Small steel bearings, 7 mm across and 3 wide, have to roll along the inside of a honed stainless tube, bore 32.2, in vacuum next to bare wafers. Their axles lie square to the tube's axis, so a plain bearing would touch the curved bore with its two sharp corners only. Please design what goes round them.

The rolling diameter must be 11 mm, since the axles are placed for that. Nothing may stand wider than the bearing, because each runs in a pocket only 4.1 wide. Allow 20 N on each and 900 mm of travel, a few times an hour at 150 mm/s. No grease on the track and no metal dust. 36 a year.

A PEEK tyre, pressed on the bearing, keeps steel off steel and needs no grease. At 36 a year it is turned from rod.

It is 3 wide, like the bearing, and bored 6.95, so it grips the 7 mm outer ring by 0.05.

The tread must not touch on its corners. Across its width the tube curves at a radius of 16.1, so the tread is crowned at 14, slightly tighter. Its edges then fall away by about 0.075 where the bore rises by 0.070, and the load stays near the middle. Because the two curves are so close, the contact spreads out instead of pressing on a point.

On top of the crown a flat land 0.8 wide gives the micrometer something to measure. The bore rises by 0.005 over half that width, so the land's two edges touch first, 0.4 either side of the middle. They are blunt, a turn of only 1.6 degrees, and before the load comes on the tyre's own corners clear the bore by 0.010. The tyre is made to 11 -0.04/0, because it grows by about 0.04 as it is pressed on.

The part in OpenSCAD (millimetres):

```openscad
// Roller tyre. Crowned, so that it runs on its middle in the tube's bore.

$fn = 96;

// 683
GUIDE_BEARING_OUTSIDE = 7;
GUIDE_BEARING_WIDTH = 3;

TYRE_D = 11;
TYRE_CROWN = 14;  // the crown is a little tighter than the tube's bore
TYRE_PRESS = 0.05;
TYRE_LAND = 0.8;  // on top of the crown, where the tyre is measured
TYRE_CROWN_AT = TYRE_D / 2 - sqrt(pow(TYRE_CROWN, 2) - pow(TYRE_LAND / 2, 2));

module tyre() {
    wall = (TYRE_D - GUIDE_BEARING_OUTSIDE + TYRE_PRESS) / 2;

    rotate_extrude()
        intersection() {
            translate([TYRE_D / 2 - wall, -GUIDE_BEARING_WIDTH / 2])
                square([wall, GUIDE_BEARING_WIDTH]);
            translate([TYRE_CROWN_AT, 0])
                circle(TYRE_CROWN, $fn = 720);
        }
}

tyre();
```
